Your part links a sliding drive bar to a swinging rocker and forms both pivots of the short coupler between them. It works in room air at 330 Hz for 1,000 s at a time.

Along the part, take zero at the pivot next to the rocker. Three pairs of stiff skins, 1.8 mm wide, are bonded to its faces:

- drive bar side: -1.70 to -1.15 mm
- coupler: -0.85 to -0.60 mm
- rocker: +0.60 to +1.05 mm

The rocker pivot bends 42° one way and 23° the other; the bar pivot bends 9°. The part transmits 0.8 N, pushing and pulling. No backlash is allowed. The stack is trimmed along the skins' sides and at the rocker end after bonding, and the trim must miss this part. Make 80 a year.

One continuous strip can serve as both pivots, with no joint to work loose. I cut it by laser from 0.075 mm polyimide film, which stays elastic to about 3 % strain.

The skins leave 1.2 mm free at the rocker and 0.3 mm at the bar. Bending strain is 0.075 × 0.73 / 2.4 = 2.3 % at the first and 0.075 × 0.16 / 0.6 = 2.0 % at the second, so the two are about equally worked. A 0.100 mm film would reach 3.0 % at the rocker, with nothing left for the thrust.

Thinner film is ruled out by the push. Over 1.2 mm, a 0.025 mm strip buckles at about 0.15 N even between rigid clamps; this one has 27 times its stiffness. A 0.050 mm strip would bear 1.2 N so clamped, but the coupler can tilt: over the 1.75 mm between the bar's skins and the rocker's, that strip buckles at about 0.55 N, short of the 0.8 N, and this one at about 1.9 N.

The strip is about 2.67 mm long and 1.64 mm wide. It lies 0.08 mm inside the skins at each side and at the rocker end, clear of the trim. It is cut flat and takes its rest bend in assembly.

CAD program (CadQuery, mm):

```python
"""Main moving film, drawn in its rest bend.

The origin is the rocker's own pivot on the frame. The brief's zero, the pivot next to the rocker, lies at x = -0.17, y = 0.63; the rocker end points to +x, and the width runs along z.
"""

from math import asin, cos, radians, sin, tan
import cadquery as cq

SKIN_T = 0.09
ADHESIVE_T = 0.012
MAIN_FILM_T = 0.075  # the main linkage's film carries the actuator's thrust
BIAS = 15
FILM_MARGIN = 0.08  # a film is a tongue of its card, narrower than the skins: they bond to each other round it, and the release cut spares its edges


class Linkage:
    """A slider and rocker of carbon skins on two films. Its origin is the fixed flexure: x outward, y toward the input leaf."""

    def __init__(self, width, film_t, gap, inner_gap, radius, input_leaf, coupler, cheek, bridge_t, drop):
        self.width = width  # along the flexures
        self.film_t = film_t
        self.gap = gap  # the free length of the rocker's two flexures
        self.inner_gap = inner_gap  # that of the input leaf's, which bends little
        self.radius = radius  # a flexure's, at rest
        self.input_leaf = input_leaf  # the one that laps the bar
        self.coupler = coupler  # from flexure to flexure
        self.cheek = cheek
        self.bridge_t = bridge_t
        self.drop = drop  # the input leaf runs this far inside the lever's arc (outside, if negative), which evens the strain at the two ends of the stroke

    @property
    def laminate_t(self):
        return self.film_t + 2 * (ADHESIVE_T + SKIN_T)

    @property
    def lever(self):
        return self.bridge_t + self.laminate_t

    @property
    def track(self):
        return self.lever - self.drop

    @property
    def nose(self):
        return self.gap / 2 + self.cheek

    @property
    def film_w(self):
        return self.width - 2 * FILM_MARGIN

    def flexures(self, angle):
        """The coupler's inner and outer flexure, with the rocker at that angle."""
        a = radians(angle)
        outer = cq.Vector(-self.lever * sin(a), self.lever * cos(a))
        slope = asin((outer.y - self.track) / self.coupler)
        return cq.Vector(outer.x - self.coupler * cos(slope), self.track), outer

    def moving_line(self, angle):
        """The moving film's corners: input leaf, inner flexure, outer flexure, cheek."""
        inner, outer = self.flexures(angle)
        a = radians(angle)
        cheek = cq.Vector(cos(a), sin(a)) * (self.nose - FILM_MARGIN)
        return [inner - cq.Vector(self.input_leaf + self.inner_gap / 2, 0), inner, outer, outer + cheek]


MAIN = Linkage(width=1.8, film_t=MAIN_FILM_T, gap=1.2, inner_gap=0.3, radius=3.4, input_leaf=0.55, coupler=1.0, cheek=0.45, bridge_t=0.375, drop=-0.055)  # link lengths
link = MAIN
corners = link.moving_line(BIAS)

# ends of the film's three straight runs, with a bend between each two
line = [corners[0]]
for before, flexure, after in zip(corners, corners[1:], corners[2:]):
    arriving = (flexure - before).normalized()
    leaving = (after - flexure).normalized()
    trim = link.radius * tan(arriving.getAngle(leaving) / 2)
    line += [flexure - arriving * trim, flexure + leaving * trim]
line.append(corners[-1])


def film_side(offset):
    """The ends of the straight runs on one side of the film."""
    points = []
    for start, end in zip(line[::2], line[1::2]):
        across = cq.Vector(0, 0, 1).cross((end - start).normalized()) * offset
        points += [start + across, end + across]
    return points


upper = film_side(link.film_t / 2)
lower = film_side(-link.film_t / 2)[::-1]

profile = cq.Workplane("XY").moveTo(lower[-1].x, lower[-1].y)
for p in (upper, lower):
    profile = (
        profile.lineTo(p[0].x, p[0].y)
        .lineTo(p[1].x, p[1].y)
        .tangentArcPoint(p[2], relative=False)
        .lineTo(p[3].x, p[3].y)
        .tangentArcPoint(p[4], relative=False)
        .lineTo(p[5].x, p[5].y)
    )

result = profile.close().extrude(link.film_w / 2, both=True)
```
